Two rubber blades dry the floor behind a scrubbing roller. The part between them spaces them, roofs the suction channel and leads the air up. It works in dirty water and detergent; 2,000 a year.

Coordinates: x right, y rearward, z up from the floor, in mm.

- The front blade's back lies at y 65.5 and the rear blade's front at y 79.5. Both are gripped from z 17 to 28 and bend rearward below that, at an inner radius of 8.
- Six M3 screws squeeze the stack along y at z 22.5, from x −205, every 84.
- End plates stand at x −216 and 226. A 2 mm rubber flap lies inside each and needs something to hang on.
- 9 l/s of air and water leaves upward at x 0, through a rubber boot with a free bore of 35.6 × 12. It starts at z 28 and may stretch by 2 mm.

Clamping rubber evenly over 437 mm needs a stiff but thin-walled bar, so I mould it in PA6-GF30. It is a gutter 14 mm wide and 15 mm high with 1.8 mm walls, open at the top. Four cross ribs, each 4 mm from a screw, and the walls round the throat keep the squeeze from closing it. The screw holes are drilled afterwards, which saves side cores.

The throat narrows to about 34 × 10.4 mm, or 337 mm². At 9 l/s the air moves at 27 m/s there. Its collar, 37.4 × 13.8 mm and 6 mm high, stretches the boot so that it grips without a clip.

The lower long edges have a 3 mm radius. The front blade bends about 1 mm rearward by the height of the underside, and would press on a square edge.

A 6 × 3 mm tab at each end holds a flap. Six 2.5 mm holes let the suction drain the gutter's bays.

Soaked, PA6-GF30 grows by roughly 0.25% along the bar, or 0.55 mm at each end. A bar that filled the 438 mm between the flaps would squeeze them to 1.45 mm, and its 1.8 mm tabs, only 0.2 mm from the end plates when dry, would press on them. So the bar is 0.6 mm shorter at each end. Soaked, it leaves each flap 2.05 mm, and its tabs end 0.25 mm from the plates. Dry, a flap has some play but can't slip off its tab, which ends at most 1.3 mm from the plate.

The outer screw holes shift by 0.53 mm as the bar grows, and 4 mm holes give an M3 screw only 0.5 mm of play, so these two are drilled at 5 mm. The inner four are 4 mm: they keep the soaked bar within 0.19 mm of its middle, and so its tabs off the plates.

The part in FreeCAD (millimetres):

```python
"""Squeegee carrier. The roof of the suction channel between the blades. At 9 l/s the air enters through notches in the front blade at 16 m/s, runs along the channel (190 mm2) from both sides at 15 to 24, and rises in the throat at 27."""

import math
import FreeCAD as App
import Part
from FreeCAD import Vector

UP = Vector(0, 0, 1)
BACK = Vector(0, 1, 0)
SIDES = (-1, 1)
ROLLER_X0 = -215
ROLLER_L = 440
MODULE_X0 = ROLLER_X0 - 1
MODULE_X1 = ROLLER_X0 + ROLLER_L + 1
NOZZLE_Y0, NOZZLE_Y1, NOZZLE_Z0, NOZZLE_Z1, NOZZLE_WALL = 65.5, 79.5, 13, 28, 1.8  # the squeegee's carrier
FLAP_T = 2
BLADE_GRIP = 17
NOZZLE_Y = (NOZZLE_Y0 + NOZZLE_Y1) / 2
FLAP_TAB = (6, 3)
SWELL = 0.6  # room at each end, where the soaked bar grows by 0.55
NOZZLE_X0, NOZZLE_X1, NOZZLE_X = MODULE_X0 + FLAP_T + SWELL, MODULE_X1 - FLAP_T - SWELL, (MODULE_X0 + MODULE_X1) / 2
BLADE_SCREWS = [(NOZZLE_X + 84 * (k - 2.5), (BLADE_GRIP + NOZZLE_Z1) / 2) for k in range(6)]
THROAT_L = 34
COLLAR_H = 6


def rect(x0, x1, y0, y1, z, r=0):
    """A closed rectangular wire at height z, with corner radius r."""
    if not r:
        return Part.makePolygon([Vector(x0, y0, z), Vector(x1, y0, z), Vector(x1, y1, z), Vector(x0, y1, z), Vector(x0, y0, z)])
    m = r * (1 - math.sqrt(0.5))  # from the sides to the middle of a corner arc
    curves = [
        Part.LineSegment(Vector(x0 + r, y0, z), Vector(x1 - r, y0, z)),
        Part.Arc(Vector(x1 - r, y0, z), Vector(x1 - m, y0 + m, z), Vector(x1, y0 + r, z)),
        Part.LineSegment(Vector(x1, y0 + r, z), Vector(x1, y1 - r, z)),
        Part.Arc(Vector(x1, y1 - r, z), Vector(x1 - m, y1 - m, z), Vector(x1 - r, y1, z)),
        Part.LineSegment(Vector(x1 - r, y1, z), Vector(x0 + r, y1, z)),
        Part.Arc(Vector(x0 + r, y1, z), Vector(x0 + m, y1 - m, z), Vector(x0, y1 - r, z)),
        Part.LineSegment(Vector(x0, y1 - r, z), Vector(x0, y0 + r, z)),
        Part.Arc(Vector(x0, y0 + r, z), Vector(x0 + m, y0 + m, z), Vector(x0 + r, y0, z)),
    ]
    return Part.Wire([c.toShape() for c in curves])


def block(x0, x1, y0, y1, z0, z1, r=0, draft=0.6):
    """A rectangle extruded from z0 to z1; it narrows on the way."""
    by = abs(z1 - z0) * math.tan(math.radians(draft))
    end = rect(x0 + by, x1 - by, y0 + by, y1 - by, z1, max(r - by, 0))
    return Part.makeLoft([rect(x0, x1, y0, y1, z0, r), end], True, True)


def collar(by, z0, z1):
    """The collar's outline, moved inward by a distance, extruded from z0 to z1."""
    half = THROAT_L / 2 + NOZZLE_WALL - by
    return block(-half, half, NOZZLE_Y0 + by, NOZZLE_Y1 - by, z0, z1, 6 - by)


def long_edges(shape, z):
    """The edges at height z that run the length of the carrier."""
    return [e for e in shape.Edges if abs(e.CenterOfMass.z - z) < 0.01 and e.Length > ROLLER_L / 2]


def holes(spots, way, d, depth):
    return [Part.makeCylinder(d / 2, depth, Vector(*at), way) for at in spots]


def blade_spots(y):
    return [(x, y, z) for x, z in BLADE_SCREWS]


drilled = True

floor, y = NOZZLE_Z0 + NOZZLE_WALL, NOZZLE_Y
ribs, half = [x + math.copysign(4, x) for x, _ in BLADE_SCREWS[1:-1]], THROAT_L / 2 + NOZZLE_WALL + 0.2

carrier = block(NOZZLE_X0, NOZZLE_X1, NOZZLE_Y0, NOZZLE_Y1, NOZZLE_Z1, NOZZLE_Z0)
carrier = carrier.makeFillet(3, long_edges(carrier, NOZZLE_Z0))
gutter = block(NOZZLE_X0 + NOZZLE_WALL, NOZZLE_X1 - NOZZLE_WALL, NOZZLE_Y0 + NOZZLE_WALL, NOZZLE_Y1 - NOZZLE_WALL, NOZZLE_Z1, floor)
carrier = carrier.cut(gutter.makeFillet(1.2, long_edges(gutter, floor)))

added = [block(x - 0.8, x + 0.8, NOZZLE_Y0 + 1, NOZZLE_Y1 - 1, floor, NOZZLE_Z1) for x in ribs]  # bear the screws' squeeze
added.append(block(-half, half, NOZZLE_Y0 + 1, NOZZLE_Y1 - 1, floor, NOZZLE_Z1))
wide, high = FLAP_TAB
for s, x in zip(SIDES, (NOZZLE_X0, NOZZLE_X1)):  # the end flaps are pushed onto these
    x0, x1 = sorted((x - s * 0.5, x + s * (FLAP_T - 0.2)))
    added.append(Part.makeBox(x1 - x0, wide, high, Vector(x0, y - wide / 2, NOZZLE_Z1 - high)))
carrier = carrier.multiFuse(added).removeSplitter()
carrier = carrier.fuse(collar(0.1, NOZZLE_Z1, NOZZLE_Z1 + COLLAR_H)).removeSplitter()
carrier = carrier.cut(collar(NOZZLE_WALL - 0.2, NOZZLE_Z1 + COLLAR_H, NOZZLE_Z0))

drills = holes([(x - math.copysign(8, x), y, NOZZLE_Z0) for x, _ in BLADE_SCREWS], UP, 2.5, NOZZLE_WALL)  # the suction drains each bay
if drilled:
    drills += holes(blade_spots(NOZZLE_Y0)[1:-1], BACK, 4, NOZZLE_Y1 - NOZZLE_Y0)  # these keep the bar in the middle
    drills += holes(blade_spots(NOZZLE_Y0)[::5], BACK, 5, NOZZLE_Y1 - NOZZLE_Y0)  # the outer two shift as the bar swells

result = carrier.cut(drills).removeSplitter()
Part.show(result)
```
